- Worktop of an unattended coffee kiosk. A 28 kg coffee machine, fridge and printer stand on it; spilt milk is wiped off daily.
- Datum: centre of the top; positions are x/y in mm, x right, y back.
- Room: 1600 × 1200. A fascia with 100 mm corners is welded under the edge.
- Support: rails at y ±543, deck plates beyond x ±500, bars at x −480, −61, 480.
- A robot arm is lowered through at 124/110; it reaches radius 145. A disc, taped down between diameters 376 and 416, covers the opening.
- M6 screws between the frame and fittings on top: −690 and −550/−503 and 378; 560 and 740/−330 and −14.
- M5 studs that come down from fittings on top: 535 and 668/−505 and −477; 742/170 and 232; 520/−422 and −394; −246 and −222/−298.
- M18 × 1 sensors: 19/−505, 229/−505, each under a dish with M4 screws 52 either side.
- Bushes for 40 mm holes: −700/−335, −700/−435, 736/−172, 600/−480, −735/240, −655/−270; for 56 mm: −585/−270.
- Earth wire: −400/240.
- Yearly: 60.

Milk and coffee get into every scratch, so the sheet is stainless 304: chipped paint then doesn't start rust. It is 3.04 mm thick, laser-cut to the full 1600 × 1200 with 100 mm corners to match the fascia, and coated after welding.

The arm's opening is 310 mm. That leaves 10 mm round the arm as it comes down, and 33 mm of sheet inside the tape.

The frame below is welded and won't be exact. M6 screws therefore pass 9 mm holes and the M5 studs that go on into it 8 mm holes, 1.5 mm of play all round. The two studs at y −298 only meet the sheet, so 5.5 mm is enough.

The sensor holes are tapped M18 × 1. Three threads set the sensor's height, and a lock nut below holds it. A pressed M5 stud takes the earth wire on bare metal.

The part in CadQuery (millimetres):

```python
"""Counter."""

import cadquery as cq

SHEET = 3.04
CLEAR = {2: 2.4, 2.5: 2.9, 3: 3.4, 4: 4.5, 5: 5.5, 6: 6.6, 8: 9, 10: 11}
WIDTH = 1600
DEPTH = 1200
CORNER_R = 100
ARM_X, ARM_Y = 124, 110
STOP_BRACKET_STUDS = [(520, -422), (520, -394)]
GROMMET_D = 40
GROMMETS = [(-700, -335), (-700, -435), (736, -172), (600, -480), (-735, 240), (-655, -270)]  # through the counter
ARM_HOLE = 310
DISH_SCREWS = 104
DISHES = [(ARM_X + side * 105, -505) for side in (-1, 1)]
SENSOR_D = 18
SHROUD_Y = (-525, 400)
SHROUD_SCREWS = [(x, y) for x in (-690, -550) for y in (SHROUD_Y[0] + 22, SHROUD_Y[1] - 22)]
FRIDGE_Y = 240
ICE_AT = (-585, -270)
ICE_HOSE = 50
BRACKET_SCREWS = [(-246, -298), (-222, -298)]
STAND_SCREWS = [(x, y) for x in (535, 668) for y in (-505, -477)]
PEDESTAL_BOLTS = [(x, y) for x in (560, 740) for y in (-330, -14)]
STRUT_SCREWS = [(742, y) for y in (170, 232)]
COUNTER_EARTH = (-400, FRIDGE_Y)

DISH_HOLES = [(x + side * DISH_SCREWS / 2, y) for x, y in DISHES for side in (-1, 1)]

result = (
    cq.Workplane("XY")
    .rect(WIDTH, DEPTH)
    .extrude(-SHEET)
    .edges("|Z")
    .fillet(CORNER_R)
    .pushPoints([(ARM_X, ARM_Y)])
    .hole(ARM_HOLE)
    .pushPoints(GROMMETS)
    .hole(GROMMET_D)
    .pushPoints(SHROUD_SCREWS + PEDESTAL_BOLTS)
    .hole(CLEAR[8])
    .pushPoints(STAND_SCREWS + STRUT_SCREWS + STOP_BRACKET_STUDS)
    .hole(8)
    .pushPoints([ICE_AT])
    .hole(ICE_HOSE + 6)
    .pushPoints(BRACKET_SCREWS)
    .hole(CLEAR[5])
    .pushPoints([COUNTER_EARTH])
    .hole(5)
    .pushPoints(DISHES)
    .hole(SENSOR_D)
    .pushPoints(DISH_HOLES)
    .hole(CLEAR[4])
)
```
